The finger joints of a robot hand turn on slim steel pins in aluminium walls, which would wear without a lining.

- Pin: 2.97 mm diameter, steel.
- Bore in the aluminium: 4.2 mm. The lining must stay in it.
- At the knuckle, a shoulder and a screw head stand 2.1 mm apart on the pin and must not be clamped against the lining. At the middle joint the wall is 2.15 mm thick.
- Motion: up to 93° back and forth, slow.
- Load: up to 210 N across the pin at peak.
- Little grease and some dust; 100,000 movements between overhauls.
- One part for both joints, 4,000 a year.

A ball bearing has no room in a wall that leaves 0.6 mm round the pin, and the motion is slow and never a full turn. A plain bush does it. I turn it from phosphor bronze, which bears high pressure on steel with little grease.

The bore is 3 mm, 0.03 mm over the pin. Pressing the bush in closes it by about 0.01 mm, which leaves about 0.02 mm of play, enough for the pin to turn freely. The outside is 4.22 mm, 0.02 mm over its seat, so it is pressed in and stays. A 0.2 mm chamfer leads it in.

Its length is 2 mm. That leaves 0.1 mm in all between shoulder and screw head, and it doesn't stand out of the 2.15 mm wall. The peak pressure is 210/(3 × 2) = 35 MPa, which is high for a moving joint, so life is to be tested. It has no flange, as there is no room for one at the knuckle.

CAD program (build123d, mm):

```python
"""Joint bush."""

import math
from build123d import *

SHAFT_D = 3
JOINT_BUSH_L = 2
PRESS = 0.02
HEAD_BORE = 4.2
ADD = Mode.ADD


def face_of(edges):
    face = Face(Wire([e for e in edges if e]))
    return face if face.normal_at().Z > 0 else -face


def line(a, b):
    return Edge.make_line(a, b) if (b - a).length > 1e-6 else None


def outline(points):
    """A polygon through (u, v); a third number rounds that corner."""
    corners, at = [], [Vector(p[0], p[1]) for p in points]
    for k, p in enumerate(points):
        a, b = (at[k - 1] - at[k]).normalized(), (at[(k + 1) % len(at)] - at[k]).normalized()
        r, half = p[2] if len(p) > 2 else 0, math.acos(max(-1, min(1, a.dot(b)))) / 2
        back = r / math.tan(half)
        ends = at[k] + a * back, at[k] + b * back
        corners.append((*ends, Edge.make_three_point_arc(ends[0], at[k] + (a + b).normalized() * (r / math.sin(half) - r), ends[1]) if r else None))
    return face_of([e for k, c in enumerate(corners) for e in (line(corners[k - 1][1], c[0]), c[2])])


def turned(profile, at=Plane.XZ, mode=ADD):
    """Revolves a profile (r, height) about the plane's upright axis."""
    revolve(at * outline(profile), Axis(at.origin, at.y_dir), mode=mode)


d = HEAD_BORE
length = JOINT_BUSH_L
flange = 0
t = 0

bore, seat = SHAFT_D / 2, (d + PRESS) / 2
with BuildPart() as part:
    turned([(bore, -t), *([(flange / 2, -t), (flange / 2, 0)] if flange else []), (seat, 0), (seat, length - 0.2), (seat - 0.2, length), (bore, length)])

result = part.part
```
